The warning light of a pallet car sits on a mast of square tube, 35 mm across with a 3 mm wall. Please design the seat on the tube's top.

All sizes are from the tube's axis. The light's base is 136 in diameter, flat underneath, with three M5 threads 11 deep, equally spaced on a 100 circle. Its 5 mm cable comes up inside the tube and enters at the centre, through a 20 mm opening in the base that also has room for a grommet's rim, 16 across and 2 high; the edge must not chafe it, and a standard grommet for a 12 mm hole suits. Loaded pallets pass 78 from the axis on one side, so stay inside that.

The light weighs 0.84 kg and is 204 high. Someone may knock its top with 50 N. It is changed by a fitter on a ladder with a hex key. 20 cars a year, one each, indoors.

A round plate under a round base leaves no corners to catch a load, so the seat is a disc of 130, 3 mm inside the light's edge all round and well inside the 78 mm limit.

It is 4 mm S235, cut by laser and welded on the tube's end. A 50 N knock at 204 height gives 10 N m. Over the 75 mm between one screw and the other two that is about 136 N, acting 32 from the tube's side. Across a 35 mm strip it bends the plate with about 50 MPa.

Three 5.5 mm holes on the 100 circle let M5 screws come up from below. Their heads clear the tube's corners by about 24 mm, so a hex key reaches them straight. A 12 mm hole in the middle takes the grommet.

Everything is flat and cut in one pass, holes included. The disc is painted with the mast.

CAD program (OpenSCAD, mm):

```openscad
// Mast head.

$fn = 192;

eps = 0.01;
M5_CLEAR = 5.5;  // ISO 273 medium
GROMMET_D = 12;
MAST_HEAD_D = 130;
MAST_HEAD_T = 4;
BEACON_BOLTS = 100;

module drill(d) {
    cylinder(d = d, h = MAST_HEAD_T + 2 * eps, center = true);
}

difference() {
    cylinder(d = MAST_HEAD_D, h = MAST_HEAD_T, center = true);
    drill(GROMMET_D);
    for (k = [0:2])
        rotate([0, 0, 90 + 120 * k])
            translate([BEACON_BOLTS / 2, 0, 0])
                drill(M5_CLEAR);
}
```
